We need 100,000 a year of a hip link for a small walking toy. It joins the body to one leg and swings 12 degrees each way on two parallel 2 mm steel pins, the lower one 28 mm below the upper. Take the upper pin's axis as datum, and measure sideways from the plane of the ball described next. Along the pins there is room from 6.85 mm inward to 1.35 mm outward.

The link must also move a rocker. The rocker's 4.6 mm ball sits 21 mm below the datum and keeps its height, and its 3 mm thick arm arrives from the inner side. A 2 mm crank pin, 6.1 mm behind the datum, reaches from 1.5 mm outward to 1.0 mm inward. The link drives it round a centre 10 mm behind the datum.

The link carries 8.5 N downward and 72 N mm of sideways bending, and the ball may push with 6 N. The leg should lean less than 2 degrees in its play.

Leaning is the hard part, so I use nearly all the room along the pins. Both hubs are 7.9 mm long, and with 2.1 mm bores they tilt about 0.75 degrees each, 1.5 in all. Moulded acetal slides on steel pins without bushes.

Between the hubs runs a 2.4 mm plate with a rib 4.2 mm high on its inner side. The rib stops 18 mm down, 1.5 mm above the rocker's arm.

The ball works in a window 4.75 mm wide. At full swing it lies 21/cos 12° = 21.5 mm along the link, so the window is 5.6 mm long and centred a little low. The plate widens to 8.6 mm there and leaves 1.9 mm on each side. This is the weakest section: 72 N mm on 3.85 × 2.4 mm gives about 20 MPa, which acetal carries.

An open fork with a 2.1 mm slot takes the crank pin, whose distance from the hip changes as both turn.

CAD program (CadQuery, mm):

```python
"""Left front link."""

import math
import cadquery as cq

DRAFT = 0.7  # degrees, on bosses, ribs and pockets

LINK_L = 28
LINK_Y = (-10, 7)  # y from the crank's centre: this link's upper pin, then that of a second link behind it (not used here)
LINK_T = 2.4
LINK_W = 4.6
EYE_D = 5.2
HUB_L = 7.9
LINK_RIB = (1.8, 4.2)
PIN_D = 2
PIN_RUN = PIN_D + 0.1
ROCKER_DROP = 21
ROCKER_BALL = 4.6
LEVER_R = 3.9


def link(outline, rib_end):
    """A plate with a hub at each end and a rib between them, both on its inner side (-x)."""
    width, height = LINK_RIB
    pins = [(0, 0), (0, -LINK_L)]
    body = (
        cq.Workplane("XY")
        .box(LINK_T, LINK_W, LINK_L)
        .translate((0, 0, -LINK_L / 2))
        .union(cq.Workplane("YZ").pushPoints(pins).circle(EYE_D / 2).extrude(LINK_T / 2, both=True))
    )
    for part in outline:
        body = body.union(part)

    hub_r, hub_h = (EYE_D - 0.2) / 2, HUB_L - LINK_T
    for y, z in pins:
        hub = cq.Solid.makeCone(
            hub_r,
            hub_r + hub_h * math.tan(math.radians(0.6)),
            hub_h,
            cq.Vector(LINK_T / 2 - HUB_L, y, z),
            cq.Vector(1, 0, 0),
        )
        body = body.union(cq.Workplane(obj=hub))

    grow = height * math.tan(math.radians(DRAFT))
    rib = (
        cq.Workplane("YZ", origin=(-LINK_T / 2 - height, 0, -rib_end / 2))
        .rect(width, rib_end)
        .workplane(offset=height)
        .rect(width + 2 * grow, rib_end + 2 * grow)
        .loft(ruled=True)
    )
    body = body.union(rib)

    # pin holes with a lead-in at both ends
    return (
        body.faces(">X")
        .workplane(origin=(0, 0, 0))
        .pushPoints(pins)
        .hole(PIN_RUN)
        .edges("%CIRCLE")
        .filter(lambda e: abs(e.radius() - PIN_RUN / 2) < 1e-4)
        .chamfer(0.15)
    )


def make_left_front_link():
    """It also takes the rocker's ball in a window, and the crank pin in a fork."""
    fork, cheek = -LINK_Y[0] - LEVER_R, ROCKER_BALL / 2 + 2
    right = [
        (LINK_W / 2 - 0.2, 1.5 - LINK_L),
        (cheek, -ROCKER_DROP - 3),
        (cheek, 1.8 - ROCKER_DROP),
        (LINK_W / 2 - 0.2, 4.2 - ROCKER_DROP),
    ]
    cheeks = (
        cq.Workplane("YZ")
        .polyline(right + [(-y, z) for y, z in reversed(right)])
        .close()
        .extrude(LINK_T / 2, both=True)
        .edges("|X and (>Y or <Y)")
        .fillet(1.5)
    )
    arm = (
        cq.Workplane("XY")
        .box(LINK_T, fork + 1.6, LINK_W)
        .edges("|X")
        .fillet(0.8)
        .translate((0, (fork + 1.6) / 2, 0))
    )
    window = (
        cq.Workplane("XY")
        .box(LINK_T, ROCKER_BALL + 0.15, ROCKER_BALL + 1)
        .edges("|X")
        .fillet(1.4)
        .translate((0, 0, -ROCKER_DROP - 0.3))
    )
    slot = (
        cq.Workplane("YZ")
        .center(fork + 1.7, 0)
        .slot2D(6, PIN_RUN)
        .extrude(LINK_T / 2, both=True)
    )
    return link([cheeks, arm], ROCKER_DROP - 3).cut(window).cut(slot)


result = make_left_front_link()
```
